At 80,000 rpm the liquid in a sealed tube pushes the tube's domed top up along its cavity with about 2.6 kN, and this loose part must hold the dome down with nothing above to lean on. From the dome's centre, which lies 37.1 mm from the spin axis on a cavity leaning inward at 26°, the dome has a radius of 8.05 mm, a 4 mm stem reaches 12 mm up, a 16.8 mm bore surrounds the part from 1.5 to 15.6 mm up, and the rotor's lid leaves 28 mm of height for anything up to 8 mm across. Fingers must be able to pull it out, it has to survive 121 °C, and with eight in each rotor the yearly need is 2,400.

With nothing above it, the part must hold the dome by its own weight in the field. It weighs 3.0 g with its centre at 32 mm radius, so it pulls outward with 0.003 × 8,378² × 0.032 = 6.7 kN. Of that, sin 26° gives 2.9 kN on the dome, more than the 2.6 kN needed. Polypropylene would give only 2.1 kN and leave the rest to friction. PEI is dense enough and stands 121 °C.

The other 6.0 kN goes sideways into the bore. The body is 16.6 mm across and 12 mm high, and its straight side takes this at about 33 MPa on average.

A cup of 8.05 mm radius fits the dome, and a 5 mm hole clears the stem. The knob, 8 mm across and 8 mm high, has a 2 mm radius at its root. At 2,400 a year it is turned from rod, cup first, and needs no mould.

CAD program (OpenSCAD, mm):

```openscad
// Spacer.

$fn = 96;

BREAK = 0.5;
MOUTH_D = 16.8;
PLAY = 0.2;
TUBE_D = 16.1;
SPACER_H = 12;
SPACER_UP = 4;  // its underside lies this far over the dome's centre
SPACER_BORE = 5;
KNOB_D = 8;  // stands out of the cavity for the fingers
KNOB_H = 8;
KNOB_FILLET = 2;
SPACER_D = MOUTH_D - PLAY;

module spacer_section() {
    top = SPACER_H + KNOB_H;
    difference() {
        polygon([
            [SPACER_BORE / 2, 0],
            // skirt
            [SPACER_D / 2 - BREAK, 0],
            [SPACER_D / 2, BREAK],
            // shoulder
            [SPACER_D / 2, SPACER_H - BREAK],
            [SPACER_D / 2 - BREAK, SPACER_H],
            // root
            for (a = [270:-5:180])
                [KNOB_D / 2 + KNOB_FILLET * (1 + cos(a)),
                 SPACER_H + KNOB_FILLET * (1 + sin(a))],
            // top
            [KNOB_D / 2, top - BREAK],
            [KNOB_D / 2 - BREAK, top],
            [SPACER_BORE / 2, top]
        ]);
        translate([0, -SPACER_UP])
            circle(d = TUBE_D);
    }
}

module spacer() {
    rotate_extrude()
        spacer_section();
}

spacer();
```
